This plate closes the idle end of a linear stage, carries the free end of its drive screw and stops the table. Heights are from the underside of the stage, widths from its centreline.

The bed's end is 80 wide and 20 high. It has M5 threads at height 10, at 10 and 30 either side, and 5 mm dowel holes, 7 deep, at height 12.5, 20 either side.

The screw's axis is at height 45. Its 10 mm journal reaches 9 past the bed's end and carries a 10 x 22 x 6 bearing, whose inner side is level with the bed's end. A circlip 1 thick and about 16 across follows it. The bearing must be free to slide as the screw warms up.

The table's underside is at 65, and its end, 100 wide and 10 thick, has to land on this plate with up to 1,020 N, or 1,330 N when the stage stands on this end with 30 kg on the table. The guide blocks below it, up to 48 high and ending 2 behind the table's end, must not. Indoor use; 1,200 plates a year.

Bearing seat, dowel holes and screw holes must agree, so I mill the plate from 6061-T6 and cut them in one set-up. It is 80 x 67 x 12.

The height comes from the stop. At 67 the plate overlaps the table by 2 mm and stays clear of the rest of its end. I keep the chamfer on that edge to 0.3 to save contact.

The stop load acts about 56 above the plate screws: 57 N m lying flat, 74 N m stood on end. Four M5 screws clamp with about 20 kN, of which the stop load takes off up to 1.3. On a face 20 high that keeps the joint shut to roughly 18,700 × 20/6 = 62 N m, so on end it opens along its top edge. The plate still holds: the load tips it about its lower edge with 1,330 × 66 = 88 N m, against 20,000 × 10 = 200 N m from the screws. The screws' heads are sunk 6 deep.

The 22 mm seat is 7 deep for a bearing 6 wide, which leaves 1 mm to slide. Behind it a 19 mm relief, to 8.5 deep, gives the circlip room, and a 12 mm hole right through clears the journal's tip. Two dowels are pressed 7 deep into the inner face.

The model, in FreeCAD:

```python
"""Idle plate, lying on its inner face: the origin is on the screw's axis, 45 above the stage's underside, and y points up the stage."""

import FreeCAD as App
import Part
from FreeCAD import Vector

CLEARANCE = {2.5: 2.7, 3: 3.4, 4: 4.5, 5: 5.5}
EDGE = 0.8  # chamfer round the outer face
FINE_EDGE = 0.3  # the same round the inner face, where the table lands
LEAD_IN, SEAT_LEAD_IN = 0.3, 0.5  # chamfers at the mouths of holes, and of the bearing's seat
CORNER = 1  # radius on the short edges of milled pieces
DOWEL_SEAT = 7
DOWEL_DRILL = 4.8
DOWEL_PRESS = 4.98
DOWEL_DRILL_DEPTH = DOWEL_SEAT + 1
WIDTH = 80
BASE_H = 20
CELL = 20
CORE_X = [CELL * (i - 1.5) for i in range(4)]
PORT_X, PORT_Z = (-CELL, CELL), 12.5  # the two dowels: either side of the centreline, and height above the stage's underside
AXIS_Z = 45
PLATE_T = 12
IDLE_H = 67  # 2 higher than the table's underside, so that the table lands on it and the guide blocks don't
PLATE_BORE, PLATE_BORE_DEPTH = 10, 6
IDLE_HOLE = 12
IDLE_BEARING = (10, 22, 6)  # 6900
IDLE_SEAT_DEPTH, IDLE_RELIEF, IDLE_RELIEF_DEPTH = 7, 19, 8.5  # the outer ring floats
CORE_HOLES = [(x, BASE_H / 2 - AXIS_Z) for x in CORE_X]
PLATE_DOWELS = [(x, PORT_Z - AXIS_Z) for x in PORT_X]


def top(z):
    """A face that looks up, at height z: its height and the direction into the part."""
    return z, Vector(0, 0, -1)


def underside(z=0):
    """A face that looks down: its height and the direction into the part."""
    return z, Vector(0, 0, 1)


def holes(part, face, points, d, depth, lead_in=LEAD_IN):
    """Flat-bottomed holes with chamfered mouths, sunk into the part."""
    z, inward = face
    for x, y in points:
        mouth = Vector(x, y, z)
        part = part.cut(Part.makeCylinder(d / 2, depth, mouth, inward))
        if lead_in:
            part = part.cut(Part.makeCone(d / 2 + lead_in, d / 2, lead_in, mouth, inward))
    return part


def blind_drillings(part, face, points, d, depth):
    """Drilled blind holes, with the drill's point."""
    part = holes(part, face, points, d, depth, 0)
    z, inward = face
    for x, y in points:
        floor = Vector(x, y, z) + inward * depth
        part = part.cut(Part.makeCone(d / 2, 0, 0.3 * d, floor, inward))
    return part


def dowel_seats(part, face, points):
    """Reamed blind holes; a dowel is pressed in as far as the reamer went."""
    part = holes(part, face, points, DOWEL_PRESS, DOWEL_SEAT)
    return blind_drillings(part, face, points, DOWEL_DRILL, DOWEL_DRILL_DEPTH)


def slab(width, length, thickness, y=0, edges=(EDGE, EDGE), corner=CORNER):
    """A plate on z = 0 with rounded corners, its lower and upper face chamfered."""
    plate = Part.makeBox(width, length, thickness, Vector(-width / 2, y - length / 2, 0))
    upright = [e for e in plate.Edges if abs(e.CenterOfMass.z - thickness / 2) < 0.001]
    plate = plate.makeFillet(corner, upright)
    for z, edge in zip((0, thickness), edges):
        rim = [e for e in plate.Edges if abs(e.CenterOfMass.z - z) < 0.001]
        plate = plate.makeChamfer(edge, rim)
    return plate


def end_plate(height, edges):
    """Inner face on z = 0, with four counterbored holes for the screws into the bed's end."""
    plate = slab(WIDTH, height, PLATE_T, height / 2 - AXIS_Z, edges)
    plate = holes(plate, top(PLATE_T), CORE_HOLES, PLATE_BORE, PLATE_BORE_DEPTH)
    return holes(plate, underside(), CORE_HOLES, CLEARANCE[5], PLATE_T)


plate = end_plate(IDLE_H, (FINE_EDGE, EDGE))
plate = holes(plate, top(PLATE_T), [(0, 0)], IDLE_HOLE, PLATE_T)
plate = holes(plate, underside(), [(0, 0)], IDLE_BEARING[1], IDLE_SEAT_DEPTH, SEAT_LEAD_IN)  # H7 seat of the 6900
plate = holes(plate, underside(), [(0, 0)], IDLE_RELIEF, IDLE_RELIEF_DEPTH, 0)  # room for the circlip
plate = dowel_seats(plate, underside(), PLATE_DOWELS)

result = plate
Part.show(result)
```
